Two proximity switches tell a rail turntable that its deck is in line with a track. They need a fixed arm that reaches out from the pedestal. Each machine has two arms, so 80 a year.

Radii are from the turning axis, heights from the underside of the pedestal's top flange:
- Flange rim at radius 365. Bolts hang from it on radius 322, on bare faces 36 mm across.
- Switches: M18 barrels, upright, at radius 660, 30 mm to each side of the arm's centre line. Each must be adjustable by at least 5 mm either way along the circle.
- A grease elbow with an upright M10 stem at radius 720, on the centre line.
- The deck's flag passes 39 mm above the datum, between radii 600 and 686.

The load is only the switches at 70 g each, the elbow at 55 g and light hoses. The switch gap is 4 mm, so droop must stay well under 1 mm. The pit is damp.

Stiffness matters here, not strength. A flat bar of 12 mm S235, 130 mm wide, sticks out 385 mm from the flange rim. Under its own weight of about 5 kg it droops some 0.1 mm, little against a 4 mm gap.

It is laser-cut and welded under the flange. The root is an arc of 348 mm radius. That gives 17 mm of overlap with the flange and stays 8 mm clear of the bolts' bare faces.

Each switch stands in a slot 18.5 mm wide that runs across the arm and lets it move 7 mm either way. The two slots leave 27.5 mm of plate between them, and 19 mm to each edge.

The elbow's stem goes through a drilled 10.5 mm hole. The arm ends at radius 750, 30 mm beyond it, with rounded corners.

The model, in CadQuery:

```python
"""Switch arm. About the slew axis; its root is welded under the rim of the pedestal's flange.

z = 0 is the arm's underside; the flange's underside, the datum for heights, is at z = 12.
"""

import cadquery as cq

LAP_R = 348  # the arm reaches under the flange to here
PLATE_CORNER = 10
ARM_REACH = 750
ARM_W = 130
ARM_T = 12
SWITCH_R = 660
SWITCH_SPAN = 60
SWITCH_AT = [(SWITCH_R, side * SWITCH_SPAN / 2) for side in (-1, 1)]
SWITCH_D = 18
SWITCH_TRAVEL = 14
GREASE_R = 720
NIPPLE_D = 10
PANEL_PLAY = 0.5

slot_w = SWITCH_D + PANEL_PLAY

arm = (
    cq.Workplane("XY")
    .box(ARM_REACH, ARM_W, ARM_T, centered=(False, True, False))
    .edges("|Z and >X")
    .fillet(PLATE_CORNER)
    .cut(cq.Workplane("XY").circle(LAP_R).extrude(ARM_T))
    .cut(
        cq.Workplane("XY")
        .pushPoints(SWITCH_AT)
        .slot2D(SWITCH_TRAVEL + slot_w, slot_w, 90)
        .extrude(ARM_T)
    )
    .cut(
        cq.Workplane("XY")
        .center(GREASE_R, 0)
        .circle((NIPPLE_D + PANEL_PLAY) / 2)
        .extrude(ARM_T)
    )
)

result = arm
```
